- Carries everything in a 9 kg parcel robot with 5 kg payload. At most 1.3 kg; 3,000 a year.
- Datum: turning centre, x left, y tail. Underside 55 mm above floor.
- Room: 3 mm inside 480 x 380 (ends R240, corners R100); nose window reaches in to R234.3, tail panel to R233.1.
- Wheel drives below: M5 (±131,±26), (±151,±26); 4 mm dowels (±141,±26). Tyres: 66 mm, axis 33 up, x ±164–186.
- Tilt drive above: M5 (−133,−53), (−163,−53), (−163,108), (−110,108), (−53,108); dowels (−148,−53), (−138,108), (−78,108); buffer M4 (−176,73). Links pass through x −162…−70, y 67–98.
- Battery M4: (31,±60), (139,±60).
- Covers M4: (±165,±125), (±85,±190), (±179,±57), (±167.1,±151.7).
- Castors: M4 (±16,184±16), (±20,−90), (±16,−128); M5 (0,−131). Front arm rises through x ±23, y −208…−147.
- Boards M3: (−90±62,−105±33), (80±51,145±34), (±60,−180±30).
- Tag reader below the centre; switch wiring at x ±40, y>213.

The neighbours all mount at one level, so the part can be a flat plate with no bends. Laser cutting makes the openings in one pass and needs no tool.

About 0.128 m² of plate remains after the cut-outs. In 3 mm aluminium that is 1.0 kg; steel of the same thickness would be 3.0 kg, far over the limit.

Pressed-in nuts and standoffs need plain holes: 5.4 mm for M4, 4.2 for M3. Screws that thread into a neighbour pass through, at 4.5 and 5.5 mm. Dowel holes are drilled to 4.1 mm.

One standoff sets the corners of the front arm's opening. A pressed-in M3 standoff needs about 6 mm from the centre of its hole to an edge, or the edge bulges and the grip suffers. With corners of 3 mm, the hole at (−28,−138) would have only 4.8 mm. The corners are therefore rounded to 6 mm, which leaves 6.0 mm and still clears the arm.

At the plate's underside a tyre is 49 mm long, so its notch is 60. The links get a slot of 102 x 34 mm, and the front arm an opening 52 mm wide, 3 mm clear on each side. A 108 mm hole in the middle keeps metal away from above the tag reader and lets its wires up. Pairs of short slots leave 4 mm bridges for cable ties.

CAD program (FreeCAD, mm):

```python
"""Chassis."""

import math
import FreeCAD as App
import Part
from FreeCAD import Vector

LENGTH, WIDTH, CORNER = 480, 380, 100
BODY = (LENGTH, WIDTH, LENGTH / 2, CORNER)  # nose and tail are arcs about the turning centre
RECESS_IN = 11
RECESS_Y = 57
RECESS_ANGLE = 30
LENS_IN = 3.2
LENS_T = 2.5
LENS_HALF = 154
PANEL_R = 235.6
PANEL_T = 2.5
PANEL_HALF = 56
CHASSIS_Z, CHASSIS_T, CHASSIS_IN, READER_HOLE = 55, 3, 5, 108
BACKING_GAP = 0.6  # pushed in so far, window and tail panel meet the chassis' edge
CLEAR = {3: 3.4, 4: 4.5, 5: 5.5, 6: 6.6}
CLINCH_HOLE = {3: 4.2, 4: 5.4, 5: 6.4}
WHEEL_X = 164
BEARING_W = 8
HOUSING_X = 124
HOUSING_L = 34
HOUSING_BOLTS = (52, 20)
DOWEL_HOLE = 4.1
PIVOT = (-148, 85)
ARM_Y = 35
LINK_T = 10
LEVER_Y = 78
PIN_L = 10
CRANK_Y = LEVER_Y + PIN_L
TILT_SHOULDER = (12, 8)
GEARBOX_Y = CRANK_Y + LINK_T + TILT_SHOULDER[1]
STAND_Y = -53
STAND_T = 12
STAND_BOLTS = (-15, 15)
FRAME_Y = GEARBOX_Y + BEARING_W - STAND_T / 2
FRAME_BOLTS = (15, -38, -95)
FRAME_DOWELS = (-10, -70)
HUBS = (-ARM_Y, ARM_Y, LEVER_Y - LINK_T / 2)
BUFFER_AT = (-176, HUBS[2])
CASTOR_Y = 184
CASTOR_HOLES = 32
SWING_W = 46
SWING_PIVOT = (-90, 24)
SWING_STEP = -147
SWING_END = -208
SWING_WINDOW = (SWING_W + 6, SWING_END - 4, SWING_STEP + 6)  # width and ends of the chassis' opening, into which the arm rises
GUIDE_Y = -131
BUMP_STOP = (16, -128)
BATTERY_X = 85
STRAP_Y = 60
STRAP_BOLTS = 108
BOARD_MARGIN = 5
CONTROLLER, CONTROLLER_AT = (130, 70), (0, -180, CHASSIS_Z + 20)
DRIVER, DRIVER_AT = (134, 76), (-90, -105, CHASSIS_Z + 8)
POWER, POWER_AT = (112, 78), (80, 145, CHASSIS_Z + 8)
SIDES = (1, -1)


def four(x, y, about=(0, 0)):
    return [(about[0] + i * x, about[1] + j * y) for j in (-1, 1) for i in SIDES]


def polar(r, angle, about=(0, 0)):
    return about[0] + r * math.cos(math.radians(angle)), about[1] + r * math.sin(math.radians(angle))


def board_holes(size, about=(0, 0)):
    return four(size[0] / 2 - BOARD_MARGIN, size[1] / 2 - BOARD_MARGIN, about)


CORNER_AT = (WIDTH / 2 - CORNER, math.sqrt((LENGTH / 2 - CORNER) ** 2 - (WIDTH / 2 - CORNER) ** 2))
PILLARS = four(WIDTH / 2 - RECESS_IN, RECESS_Y) + four(*polar(CORNER - RECESS_IN, RECESS_ANGLE, CORNER_AT))
TOWERS = four(165, 125) + four(85, 190)
HOUSING_SCREWS = [at for s in SIDES for at in four(HOUSING_BOLTS[1] / 2, HOUSING_BOLTS[0] / 2, (s * (HOUSING_X + HOUSING_L / 2), 0))]
HOUSING_DOWELS = [(s * (HOUSING_X + HOUSING_L / 2), t * HOUSING_BOLTS[0] / 2) for s in SIDES for t in SIDES]
STAND_DOWELS = [(PIVOT[0], STAND_Y)] + [(PIVOT[0] - x, FRAME_Y) for x in FRAME_DOWELS]
STAND_SCREWS = [(PIVOT[0] - x, y) for y, bolts in ((STAND_Y, STAND_BOLTS), (FRAME_Y, FRAME_BOLTS)) for x in bolts]
STRAP_SCREWS = four(STRAP_BOLTS / 2, STRAP_Y, (BATTERY_X, 0))
HANGER_SCREWS = [(side * 20, SWING_PIVOT[0]) for side in SIDES]
BUMP_STOPS = [(side * BUMP_STOP[0], BUMP_STOP[1]) for side in SIDES]
REAR_CASTOR_SCREWS = four(CASTOR_HOLES / 2, CASTOR_HOLES / 2, (0, CASTOR_Y))
CHASSIS_NUTS = TOWERS + HANGER_SCREWS + REAR_CASTOR_SCREWS + BUMP_STOPS  # pressed in from above
CHASSIS_NUTS_BELOW = STRAP_SCREWS + [BUFFER_AT]
LOW_STANDOFFS = board_holes(DRIVER, DRIVER_AT) + board_holes(POWER, POWER_AT)
TALL_STANDOFFS = board_holes(CONTROLLER, CONTROLLER_AT)
TIES = {  # bridges for cable ties: x, y and the way the wires run
    "tilt rear": (-14, 125, 90), "tilt middle": (-26, 62, 40), "tilt front": (-100, -42, 65), "left": (-47, -42, 50), "right": (-62, -22, 50),
    "home rear": (-110, 151, 0), "home corner": (-38, 150, 160), "home side": (-26, 106, 90), "home middle": (-66, 48, 35), "home front": (-115, -42, 75),
    "supply rear": (-6, 68, 80), "supply front": (-14, -68, 90), "logic rear": (12, 66, 80), "logic front": (1, -73, 90), "floor": (18, -73, 90),
}


def prism(curves):
    wire = Part.Wire([curve.toShape() for curve in curves])
    return Part.Face(wire).extrude(Vector(0, 0, CHASSIS_T))


def plan(length, width, end, corner, inset=0):
    """Straight flanks, round corners and an arc across each end."""
    centre = (0, length / 2 - end)
    angle = math.degrees(math.acos((width / 2 - corner) / (end - corner)))
    corner_at = polar(end - corner, angle, centre)
    flank, blend = (width / 2 - inset, corner_at[1]), polar(end - inset, angle, centre)
    bend = polar(corner - inset, angle / 2, corner_at)
    curves = []
    for s in SIDES:
        start = Vector(s * flank[0], -s * flank[1], 0)
        p1, p2, p3 = [Vector(s * x, s * y, 0) for x, y in (flank, bend, blend)]
        top = Vector(0, s * (length / 2 - inset), 0)
        q1, q2, q3 = [Vector(-s * x, s * y, 0) for x, y in (flank, bend, blend)]
        curves += [Part.LineSegment(start, p1), Part.Arc(p1, p2, p3), Part.Arc(p3, top, q3), Part.Arc(q3, q2, q1)]
    return prism(curves)


def rounded_box(x, y, width, height, radius):
    """Box centred on x, y with round upright edges."""
    box = Part.makeBox(width, height, CHASSIS_T, Vector(x - width / 2, y - height / 2, 0))
    return box.makeFillet(radius, [e for e in box.Edges if abs(e.Length - CHASSIS_T) < 1e-6])


def slot(length, width):
    """Slot along x, centred on the origin."""
    x, r = (length - width) / 2, width / 2
    a, b, c, d = Vector(-x, -r, 0), Vector(x, -r, 0), Vector(x, r, 0), Vector(-x, r, 0)
    return prism([
        Part.LineSegment(a, b), Part.Arc(b, Vector(x + r, 0, 0), c),
        Part.LineSegment(c, d), Part.Arc(d, Vector(-x - r, 0, 0), a),
    ])


def make_chassis():
    """The plate that carries the drives, the battery and three of the boards"""
    backings = ((-1, LENS_HALF, LENS_IN + LENS_T), (1, PANEL_HALF, LENGTH / 2 - PANEL_R + PANEL_T))
    chassis = plan(*BODY, CHASSIS_IN)
    for end, half, inset in backings:  # set back behind the nose window and the tail panel
        strip = Part.makeBox(2 * half + 6, LENGTH, CHASSIS_T, Vector(-half - 3, (end - 1) * LENGTH / 2, 0))
        chassis = chassis.cut(strip.cut(plan(*BODY, inset + BACKING_GAP)))

    cuts = [Part.makeCylinder(READER_HOLE / 2, CHASSIS_T)]
    cuts += [rounded_box(s * (WHEEL_X + 17), 0, 40, 60, 4) for s in SIDES]  # tyres
    cuts.append(rounded_box(0, LENGTH / 2, 2 * PANEL_HALF - 16, 62, 10))  # switch, contacts and their wires
    cuts.append(rounded_box(PIVOT[0] + 33, LEVER_Y + 4, 102, 34, 8))  # lever, coupler and crank
    cuts.append(rounded_box(0, (SWING_WINDOW[1] + SWING_WINDOW[2]) / 2, SWING_WINDOW[0], SWING_WINDOW[2] - SWING_WINDOW[1], 6))  # corners keep 6 mm from a standoff's centre
    for x, y in ((122, -140), (-62, 172)):
        cuts.append(Part.makeCylinder(14, CHASSIS_T, Vector(x, y, 0)))  # finger holes
    for places, d in ((CHASSIS_NUTS + CHASSIS_NUTS_BELOW, CLINCH_HOLE[4]), ([(0, GUIDE_Y)], CLINCH_HOLE[5]), (LOW_STANDOFFS + TALL_STANDOFFS, CLINCH_HOLE[3]),
                      (PILLARS, CLEAR[4]), (HOUSING_SCREWS + STAND_SCREWS, CLEAR[5]), (HOUSING_DOWELS + STAND_DOWELS, DOWEL_HOLE)):
        cuts += [Part.makeCylinder(d / 2, CHASSIS_T, Vector(x, y, 0)) for x, y in places]
    tie_slot = slot(7, 3)
    for x, y, angle in TIES.values():
        for s in SIDES:
            cuts.append(tie_slot.translated(Vector(x, y + s * 3.5, 0)).rotated(Vector(x, y, 0), Vector(0, 0, 1), angle))
    return chassis.cut(cuts)


result = make_chassis()
Part.show(result)
```
